A bent tube leads a robot's cables into its upper arm, and turns with that arm at the shoulder. Its open mouth must stay on the shoulder axis within about 1 mm. Your part joins the tube to the arm.

From the shoulder axis, z runs up the arm and x across it. The arm offers two bosses with M6 threads at x = ±29, z = 48. The tube is stainless steel, 38.1 mm outside with a 1.5 mm wall. It runs along x = 0 from z = 60 upwards, with its underside 3 mm above the bosses; below z = 60 it bends away from them on a 60 mm radius. Two screw heads, 18 mm in diameter, stand at x = ±22, z = 82 and rise past the level of your part.

The cables pull with up to 50 N and twist to and fro. The tube needn't ever come off your part. Build rate: 150 a year.

Tube and arm are 3 mm apart, so a flat plate of 3.04 mm sheet fills the gap without any bends. It is laser-cut from 304, like the tube, so that the two weld together cleanly. The welding fixture holds the tube's mouth on the axis, and the plate itself needs no close tolerance.

The plate measures 76 × 32 mm and lies from z = 38 to 70. Its upper part is under the straight tube, where the weld finds contact. Its top edge stays 3 mm clear of the two screw heads. The 6.6 mm holes at x = ±29 lie 10 mm outside the tube's flank, which leaves a straight way in for a hexagon key. The corners are rounded to 8 mm.

The model, in build123d:

```python
"""Conduit foot."""

from collections import namedtuple
from math import acos, atan2, cos, dist, pi, radians, sin, tan
from build123d import *

Side = namedtuple("Side", "origin u v out")
Land = namedtuple("Land", "side outline")
Pocket = namedtuple("Pocket", "side outline depth islands", defaults=((),))
Slots = namedtuple("Slots", "side radius angles sweep width depth")  # curved about the side's origin
Bore = namedtuple("Bore", "side spots d depth lead", defaults=(0,))
BackFace = namedtuple("BackFace", "side spots d depth through")
EarSeats = namedtuple("EarSeats", "side spots d depth ways")  # behind a cover's ears; a disc cutter comes in from each of the ways, in degrees
Break = namedtuple("Break", "side runs size")  # a chain of edges, each its start, middle and end, with the metal on their right
Holes = namedtuple("Holes", "side spots d depth kind", defaults=("through",))  # through, blind, dimple, tap, tap through, ream, ream home, ream through


def side(way, level):
    axes = [Vector(1, 0, 0), Vector(0, 1, 0), Vector(0, 0, 1)]
    axis = axes.pop("XYZ".index(way[1]))
    return Side(axis * level, *axes, axis if way[0] == "+" else -axis)


def sunk(face, depth):
    return face._replace(origin=face.origin - face.out * depth)


def polar(r, angle, at=(0, 0)):
    return at[0] + r * cos(radians(angle)), at[1] + r * sin(radians(angle))


def grid(us, vs):
    return [(u, v) for u in us for v in vs]


def both(half, middle=0):
    return middle - half, middle + half


def oblong(u0, u1, v0, v1, r):
    return [(u0 + r, v0 + r, r), (u1 - r, v0 + r, r), (u1 - r, v1 - r, r), (u0 + r, v1 - r, r)]


def disc(d, at=(0, 0)):
    return [(*at, d / 2)]


PITCH = {3: 0.5, 4: 0.7, 5: 0.8, 6: 1.0, 8: 1.25, 10: 1.5, 12: 1.75, 16: 2.0}  # ISO 261
CORE = {3: 2.5, 4: 3.3, 5: 4.2, 6: 5.0, 8: 6.8, 10: 8.5, 12: 10.2, 16: 14.0}
CLEAR = {3: 3.4, 4: 4.5, 5: 5.5, 6: 6.6, 8: 9.0, 10: 11.0, 12: 13.5, 16: 17.5}  # ISO 273
DRILL_POINT = 140
JIG_POINT = {"dimple": 118, "ream home": 118}  # blind holes made on the drill press
STOCK = 3
EAR_SEAT = 6
POINT_CLEAR = 0.15
PLATE = 3.04  # 11 gauge
CONDUIT_D = 38.1
CONDUIT_Y = 131
CONDUIT_TAPS = Holes(side("+Y", CONDUIT_Y - CONDUIT_D / 2 - PLATE), grid(both(29), [48]), 6, 12, "tap")  # for the foot that is welded to the conduit


def spot(face, at, above=0):
    return face.origin + face.u * at[0] + face.v * at[1] + face.out * above


def seat(face, at=(0, 0), above=0):
    return Plane(spot(face, at, above), x_dir=face.u, z_dir=face.out).location


def band(outline, grow=0):
    """For each circle of an outline: where the band meets it, its middle, and where it leaves."""
    circles = [(u, v, r + grow) for u, v, r in outline]
    normals = [atan2(b[1] - a[1], b[0] - a[0]) - acos((a[2] - b[2]) / dist(a[:2], b[:2])) for a, b in zip(circles, circles[1:] + circles[:1])]
    arcs = []
    for k, (u, v, r) in enumerate(circles):
        turn = (normals[k] - normals[k - 1]) % (2 * pi) - (2 * pi if r < 0 else 0)
        arcs.append([(u + r * cos(normals[k - 1] + turn * t), v + r * sin(normals[k - 1] + turn * t)) for t in (0, 0.5, 1)])
    return arcs


def sketch(face, outline, above=0, grow=0):
    if len(outline) == 1:
        return Face(Wire.make_circle(outline[0][2] + grow, Plane(seat(face, outline[0], above))))
    arcs = [[spot(face, p, above) for p in arc] for arc in band(outline, grow)]
    edges = [edge for arc, after in zip(arcs, arcs[1:] + arcs[:1]) for edge in (Edge.make_three_point_arc(*arc), Edge.make_line(arc[2], after[0]))]
    flat = Face(Wire(edges))
    return flat if flat.normal_at().dot(face.out) > 0 else -flat


def polygon(face, corners, above=0):
    flat = Face(Wire.make_polygon([spot(face, p, above) for p in corners]))
    return flat if flat.normal_at().dot(face.out) > 0 else -flat


def section(corners):
    """A half section (r, z), to be revolved about z."""
    return polygon(side("+Y", 0), corners)


def spun(face, at, corners):
    """A half section (r, height) revolved about the normal of a face."""
    return seat(face, at) * Solid.revolve(section(corners), 360, Axis.Z)


def drill_size(holes):
    return CORE[holes.d] if "tap" in holes.kind else round(holes.d - 0.2, 1) if "ream" in holes.kind else holes.d


def drill_depth(holes):
    """How deep the drill cuts its full diameter."""
    return holes.depth + {"tap": 2 * PITCH.get(holes.d, 0), "ream": 1}.get(holes.kind, 0.5)


def curved_slot(cut, angle):
    arc = lambda *places: Edge.make_three_point_arc(*(spot(cut.side, at) for at in places))
    ends, walls = both(cut.sweep / 2, angle), both(cut.width / 2, cut.radius)
    return Face(Wire([*(arc(polar(r, ends[0]), polar(r, angle), polar(r, ends[1])) for r in walls),
                      *(arc(polar(walls[0], end), polar(cut.width / 2, end + turn, polar(cut.radius, end)), polar(walls[1], end)) for end, turn in zip(ends, (-90, 90)))]))


def bevel(run, out, size):
    """The wedge that comes off one edge."""
    start, middle, end = run
    path = Edge.make_line(start, end) if (middle - (start + end) / 2).length < 0.02 else Edge.make_three_point_arc(*run)
    air, deep = out.cross(path % 0), size + POINT_CLEAR
    point = start + air * POINT_CLEAR - out * deep
    return Solid.sweep(Face(Wire.make_polygon([point, point + out * 2 * deep, point + (out - air) * 2 * deep])), path)


def cutters(cut):
    """The metal that a machined feature takes away."""
    if isinstance(cut, Break):
        return [bevel(run, cut.side.out, cut.size) for run in cut.runs]
    if isinstance(cut, Land):
        return [Solid.extrude(sketch(cut.side, cut.outline, grow=2), cut.side.out * 4 * STOCK)]
    if isinstance(cut, Pocket):
        room = Solid.extrude(sketch(cut.side, cut.outline), cut.side.out * -cut.depth)
        return [room - [Solid.extrude(sketch(cut.side, island), cut.side.out * -cut.depth) for island in cut.islands] if cut.islands else room]
    if isinstance(cut, Slots):
        inner, outer = both(cut.width / 2, cut.radius)
        if cut.sweep == 360:
            return [spun(cut.side, (0, 0), [(inner, 0), (outer, 0), (outer, -cut.depth), (inner, -cut.depth)])]
        return [Solid.extrude(curved_slot(cut, angle), cut.side.out * -cut.depth) for angle in cut.angles]
    r = cut.d / 2
    if isinstance(cut, EarSeats):
        cut = BackFace(cut.side, [polar(r - EAR_SEAT, angle, at) for at, angle in zip(cut.spots, cut.ways)], cut.d, cut.depth, 0)
    if isinstance(cut, BackFace):
        line = [(0, -cut.depth), (r, -cut.depth), (r, -cut.depth - 4), (0, -cut.depth - 4)]
    elif isinstance(cut, Bore):
        line = [(0, 0), (r + cut.lead, 0), *([(r, -cut.lead)] if cut.lead else []), (r, -cut.depth), (0, -cut.depth)]
    elif "through" in cut.kind:
        line = [(0, 0), (r, 0), (r, -cut.depth), (0, -cut.depth)]
    else:
        core, deep = r if cut.kind == "ream home" else drill_size(cut) / 2, drill_depth(cut)
        line = [(0, 0), (r, 0), *([(r, -cut.depth), (core, -cut.depth)] if core < r else []), (core, -deep), (0, -deep - core / tan(radians(JIG_POINT.get(cut.kind, DRILL_POINT) / 2)))]
    return [spun(cut.side, at, line) for at in cut.spots]


def machine(*cuts):
    """Cuts faces and seats, then holes into the part that is being built."""
    for cut in cuts:
        if not isinstance(cut, Holes):
            add(cutters(cut), mode=Mode.SUBTRACT)
    if holes := [solid for cut in cuts if isinstance(cut, Holes) for solid in cutters(cut)]:
        add(holes, mode=Mode.SUBTRACT)


def plate(face, outline, thickness, windows=(), cuts=(), edge=0):
    """A flat piece that lies under a face. edge: the chamfer round its outline, windows and counterbores, on both sides."""
    with BuildPart() as flat:
        extrude(sketch(face, outline), -thickness)
        for window in windows:
            extrude(sketch(face, window), -thickness, mode=Mode.SUBTRACT)
        machine(*(cut for cut in cuts if not isinstance(cut, Holes)))
        if edge:
            levels = flat.edges().group_by(Axis(face.origin, face.out))
            chamfer(levels[0] + levels[-1], edge)
        machine(*(cut for cut in cuts if isinstance(cut, Holes)))
    return flat.part


def clearances(taps):
    return [disc(CLEAR[taps.d], at) for at in taps.spots]


CONDUIT_FOOT = (sunk(CONDUIT_TAPS.side, -PLATE), oblong(*both(38), 38, 70, 8), PLATE, clearances(CONDUIT_TAPS))

result = plate(*CONDUIT_FOOT)
```
